Two rotary motors in a cleanroom die bonder each hang under one of these parts, which joins the motor to an upright bracket; with 12 machines a year that makes 24. Let the motor's axis be x = y = 0 and its top face z = 0: the motor is 70 mm square with M4 threads at (±27, ±27) and a 12 mm hole on its axis through which leads and a hose come up, and the bracket's face stands at x = 38 with holes for M6 screws at y = ±16 and for 4 mm dowels at y = ±30, all at z = 7.5. In the worse of the two places a tool 146 mm below the motor's top is pushed upward along the axis with 15 N, and bending of this part may move its tip sideways by no more than 2 µm.

Stiffness sets the thickness, as the stress is negligible. I take the shelf as a plain plate 70 mm wide, held at the bracket and loaded 38 mm away. At 15 mm thick it tilts by 15 x 38² / (2 x 69 000 x 19 700) = 8 µrad, which moves the tool 146 mm below by 1.2 µm. At 10 mm it would be 3.9 µm, over the limit.

The thickness also gives the edge room for threads: an M6 hole at mid-height keeps 4.5 mm of metal above and below. These holes are 19 mm deep. Beside them, two holes of 3.98 mm hold the dowels by a press fit, so the shelf returns to the same place after it has been off.

A 20 mm hole on the axis lets leads and hose spread as they leave the motor's 12 mm hole. The plate is aluminium, milled on both faces, with the edge holes made in a jig.

The part in FreeCAD (millimetres):

```python
"""Rotary shelf."""

import FreeCAD as App
import Part
from FreeCAD import Vector

UP = Vector(0, 0, 1)
FRONT = Vector(-1, 0, 0)
CLEAR = {2: 2.4, 2.5: 2.9, 3: 3.4, 4: 4.5, 5: 5.5, 6: 6.6, 8: 9, 16: 20}


def pm(half, middle=0):
    return (middle - half, middle + half)


BEAM_X = 556
WORK_X = 380
PLATE_T = 20
GUIDE_H = 28
DOWEL_TIGHT = 3.98
DOWEL_DEPTH = 7
STOREY = GUIDE_H + PLATE_T
LIFT_T = 15
PICK_SPACER_T = PLATE_T + STOREY
BRACKET_BACK, BRACKET_LEG = BEAM_X - PICK_SPACER_T - 2 * LIFT_T - GUIDE_H - WORK_X, 12
ROTARY = 70
ROTARY_SCREWS = [Vector(x, y, 0) for x in pm(27) for y in pm(27)]
SHELF_SCREWS = [Vector(BRACKET_BACK, y, LIFT_T / 2) for y in pm(16)]
SHELF_DOWELS = [Vector(BRACKET_BACK - BRACKET_LEG, y, LIFT_T / 2) for y in pm(30)]


def holes(d, points, depth, way):
    return [Part.makeCylinder(d / 2, depth, p, way) for p in points]


def blind_hole(d, point, depth, way):
    """A hole that ends in a drill's point."""
    hole = Part.makeCylinder(d / 2, depth, point, way)
    tip = Part.makeCone(d / 2, 0, 0.3 * d, point + way * depth, way)
    return hole.fuse(tip)


def screw_holes(m, points, depth, way):
    """Clearance holes for screws of size m."""
    return holes(CLEAR[m], points, depth, way)


def dowel_holes(d, points, way):
    return [blind_hole(d, point, DOWEL_DEPTH, way) for point in points]


face = BRACKET_BACK - BRACKET_LEG
part = Part.makeBox(face + ROTARY / 2, ROTARY, LIFT_T, Vector(-ROTARY / 2, -ROTARY / 2, 0))
corners = [
    e for e in part.Edges
    if abs(e.CenterOfMass.x + ROTARY / 2) < 0.01 and abs(e.CenterOfMass.z - LIFT_T / 2) < 0.01
]
part = part.makeFillet(6, corners)

cuts = holes(20, [Vector(0, 0, 0)], LIFT_T, UP)
cuts += screw_holes(4, ROTARY_SCREWS, LIFT_T, UP)
cuts += holes(6, [p - Vector(BRACKET_LEG, 0, 0) for p in SHELF_SCREWS], 19, FRONT)
cuts += dowel_holes(DOWEL_TIGHT, SHELF_DOWELS, FRONT)

result = part.cut(cuts)
Part.show(result)
```
